A control cabinet sits in the side skirt of a rail cart, and its front needs a border that carries it and hides the cut-out. The skirt's opening is 662 x 266 mm, with four 6 mm holes on a 680 x 130 mm pattern about the same centre. Behind the border comes the cabinet's box, 650 x 246 mm inside and 2 mm thick, and two doors close flush within that mouth. Cabinet, doors and contents weigh about 15 kg. Passers-by and operators touch the front, where no screw heads should show. The cart's yearly number is 30, with one border each.

This is a flat ring, so at 30 a year it is simply laser cut from 2 mm DC01 sheet, the kind of steel that suits a box of the same thickness. Box and ring are welded together and powder coated as one.

The opening is 650 x 246 mm, level with the inside of the box, so the doors close into one clean mouth. Outside, the ring measures 700 x 296 mm. It covers the edge of the skirt's cut-out by 19 mm at the ends and 15 mm above and below.

Four 5 mm holes on the 680 x 130 mm pattern take press-in studs. They are drilled and reamed, as such studs need a true hole. The nuts go on behind the skirt, so no screw heads show in front.

The front edges, outside and round the mouth, are broken by 0.4 mm, because hands pass over them.

The model, in build123d:

```python
"""Panel frame."""

import math
from build123d import *

EDGE_BREAK = 0.4  # on plates, the cut edges that a hand meets are ground off at 45 degrees; small pieces are tumbled
PANEL = (700, 296)
MOUTH = (650, 246)
CABINET_T = 2
CABINET_STUDS = (680, 130)
CUT = Mode.SUBTRACT
UPPER_FACE = (-1,)
BOTH_FACES = (0, -1)


def holes(d, *places):
    """Round holes in a sketch."""
    with Locations(*places):
        Circle(d / 2, mode=CUT)


def grid(pitch_x, pitch_y, centre=(0, 0)):
    """The corners of a rectangle, or the two ends of a line."""
    return sorted({(centre[0] + a * pitch_x / 2, centre[1] + b * pitch_y / 2) for a in (-1, 1) for b in (-1, 1)})


def handled(face, openings):
    """The outline of a face, and its openings within 50 of these places."""
    return [face.outer_wire(), *[wire for wire in face.inner_wires() if any(math.dist(tuple(wire.bounding_box().center())[:2], at) < 50 for at in openings)]]


def dressed_plate(flat, t, openings=(), faces=BOTH_FACES):
    """A plate with the edges broken round its outline, and round the openings at these places."""
    with BuildPart() as plate:
        extrude(flat, t)
        chamfer([edge for k in faces for wire in handled(plate.faces().sort_by(Axis.Z)[k], openings) for edge in wire.edges()], EDGE_BREAK)
    return plate.part


with BuildSketch() as flat:
    RectangleRounded(*PANEL, 2)
    Rectangle(*MOUTH, mode=CUT)
    holes(5, *grid(*CABINET_STUDS))

result = dressed_plate(flat.sketch, CABINET_T, [(0, 0)], UPPER_FACE)
```
